- Ties the front of a drone's propeller guard to the main plate, one on the left and one on the right of the camera.
- Datum: the upper screw's axis, at the height of the guard's top face; x runs toward the lower screw.
- Upper end: meets the plate's underside at z 11. An M2 screw comes down through the plate at x 0, reaching 2.5 mm below it.
- Lower end: stands on the guard at z 0. An M2 screw, head 3.5 mm across, goes down into the guard at x 18.15, and must be reached from above.
- A 60 N blow on the nose may come through the two alone: 30 N each, level, 60 degrees off x.
- Yearly need: 4,000, in one version for both sides if possible.

One version for both sides means a strut that is symmetrical about its own length. I mill it from aluminium 6061-T6 bar, 5 mm wide with round ends, and anodise it black.

The head is 3 mm thick and tapped M2, deeper than the screw reaches. The foot is 1.5 mm thick with a 2.2 mm clearance hole. Between them runs a web 2.5 mm thick, leaning 30 degrees from upright. Both its faces have the same slope, so one 60 degree chamfer mill cuts them. The slope ends 1.4 mm short of the lower screw's head, which leaves it open from above.

The foot is the weakest section. Along the strut the blow gives 15 N: 15 x 11 / 1.9 mm³ = 87 MPa. The other 26 N push sideways and twist it: 26 x 11 / 3.1 mm³ = 92 MPa in shear. Together they equal about 180 MPa; the yield of about 276 MPa leaves room for some sideways bending.

CAD program (build123d, mm):

```python
"""Nose strut."""

from math import dist, radians, tan
from build123d import *

M2 = 2
M2_CLEAR = 2.2
POST_H = 11
STRUT_HEAD, STRUT_FOOT = (21.3, -54.5), (5.6, -63.6)
STRUT_W, STRUT_HEAD_T, STRUT_FOOT_T, STRUT_LEAN = 5, 3, 1.5, 30
STRUT_KNEE_OVER, STRUT_KNEE_UNDER = 9.5, 8.3
STRUT_L = dist(STRUT_HEAD, STRUT_FOOT)


def outline(corners):
    """A face through corners (x, y) or (x, y, radius)."""
    with BuildSketch() as sketch:
        with BuildLine():
            if len(corners[0]) == 3:
                FilletPolyline([c[:2] for c in corners], radius=[c[2] for c in corners], close=True)
            else:
                Polyline(corners, close=True)
        make_face()
    return sketch.face()


run = tan(radians(STRUT_LEAN))
under, tip = POST_H - STRUT_HEAD_T, STRUT_L + STRUT_W
side = [(-STRUT_W, under), (STRUT_KNEE_UNDER, under), (STRUT_KNEE_UNDER + under * run, 0), (tip, 0), (tip, STRUT_FOOT_T),
        (STRUT_KNEE_OVER + (POST_H - STRUT_FOOT_T) * run, STRUT_FOOT_T), (STRUT_KNEE_OVER, POST_H), (-STRUT_W, POST_H)]
with BuildPart() as strut:
    with BuildSketch():
        with Locations((STRUT_L / 2, 0)):
            SlotCenterToCenter(STRUT_L, STRUT_W)
    extrude(amount=POST_H)
    extrude(Plane.XZ * outline(side), STRUT_W, both=True, mode=Mode.INTERSECT)
    Hole(M2 / 2, 2 * POST_H)
    with Locations((STRUT_L, 0)):
        Hole(M2_CLEAR / 2, POST_H)

result = strut.part
```
